- The patient end of an IV line: its cone seals in the catheter, and a loose collar round it does the locking.
- Datum: the cone's tip; distances run back from it.
- Catheter: female luer, 6% taper; the cone enters up to 7.3 mm. ISO 80369-7 asks for a tip of 3.925 to 4.027 and a cone of 7.5 mm or more.
- Collar: turns freely and is held both ways. It has a closed flange, bore Ø5.0, from 8.5 to 9.5 mm, then six spring fingers that narrow to Ø4.2 inside at 12.9 mm. It goes on from the tube end. Its thread crests are Ø7.0.
- Tube: PVC, Ø2.7, bore 1.2, fixed for good.
- Pull: 35 N from the collar, 15 N from the tube.
- Yearly need: 1,000,000.

The collar's 35 N has to reach the cone, so a ridge stands right behind it, Ø6.2 and 0.8 mm thick. It shears at 35 / (π × 4.8 × 0.8) = 2.9 MPa and passes inside the thread's crests.

Behind the ridge a Ø4.8 journal gives the flange 0.1 mm of play all round. The neck then tapers to Ø4.0 and ends at 13.0 mm in a square shoulder. The fingers drop into the neck, and their tips push on the shoulder when the collar is unscrewed, which frees the cone.

The cone is Ø3.96 at its tip and 7.6 mm long, so the ridge stays clear of the catheter at the deepest seat.

Clear ABS solvent bonds to the PVC tube, in a socket that narrows from 2.8 to 2.62 mm over 7 mm. The part is injection moulded with the cone whole in one half, so no parting line crosses the seal; two slides form the journal and neck.

The model, in build123d:

```python
"""Male luer. The collar turns on a journal behind the ridge, and its fingers lie in the tapered neck."""

from build123d import *

EDGE_R = 0.3
TAPER = 0.06
TIP_D = 3.96
CONE_EDGE_R = 0.2
BORE_D, TIP_BORE_D = 1.6, 1.8
SOCKET_D, SOCKET_FLOOR_D, SOCKET_DEPTH, LEAD_IN = 2.8, 2.62, 7, 0.3  # tapered, so that the wet tube wedges in it
SOCKET_OUT_D = 4.6
MALE_L, BARREL_D = 20.4, SOCKET_OUT_D + 0.2
RIDGE_D, RIDGE_Z = 6.2, (7.6, 8.4)  # it takes the pull of the collar's flange
COLLAR_Z = 2.6
COLLAR_PLAY = 0.1
FLANGE_T = 1
FINGER_L = 3.4
CATCH = 0.3  # their tips butt on the barrel's shoulder, which jacks the cone out on unscrewing
FLANGE_Z = RIDGE_Z[1] + COLLAR_PLAY - COLLAR_Z
FINGER_Z = (FLANGE_Z + FLANGE_T, FLANGE_Z + FLANGE_T + FINGER_L)
FINGER_R = (BARREL_D / 2 + COLLAR_PLAY, BARREL_D / 2 - CATCH)
NECK_Z = COLLAR_Z + FINGER_Z[1] + COLLAR_PLAY


def male_r(length):
    """Radius of a male cone, so far from its tip."""
    return (TIP_D + TAPER * length) / 2


def socket(end):
    """Half section of a tube socket, from its mouth at that end down to the bore."""
    r, floor = SOCKET_D / 2, end - SOCKET_DEPTH
    return [(r + LEAD_IN, end), (r, end - LEAD_IN), (SOCKET_FLOOR_D / 2, floor), (BORE_D / 2, floor)]


def corners(sketch, *points):
    return [sketch.vertices().sort_by_distance(p)[0] for p in points]


with BuildPart() as luer:
    with BuildSketch(Plane.XZ) as section:
        tip, root, end = (male_r(0), 0), (male_r(RIDGE_Z[0]), RIDGE_Z[0]), (SOCKET_OUT_D / 2, MALE_L)
        ridge = [(RIDGE_D / 2, z) for z in RIDGE_Z]
        journal = [(BARREL_D / 2, RIDGE_Z[1]), (BARREL_D / 2, COLLAR_Z + FINGER_Z[0] - COLLAR_PLAY)]
        shoulder = [(FINGER_R[1] - COLLAR_PLAY, NECK_Z), (BARREL_D / 2, NECK_Z)]
        Polygon((TIP_BORE_D / 2, 0), tip, root, *ridge, *journal, *shoulder, end, *socket(MALE_L), align=None)
        fillet(corners(section, tip, ridge[0]), CONE_EDGE_R)
        fillet(corners(section, end), EDGE_R)
    revolve(axis=Axis.Z)

result = luer.part
```
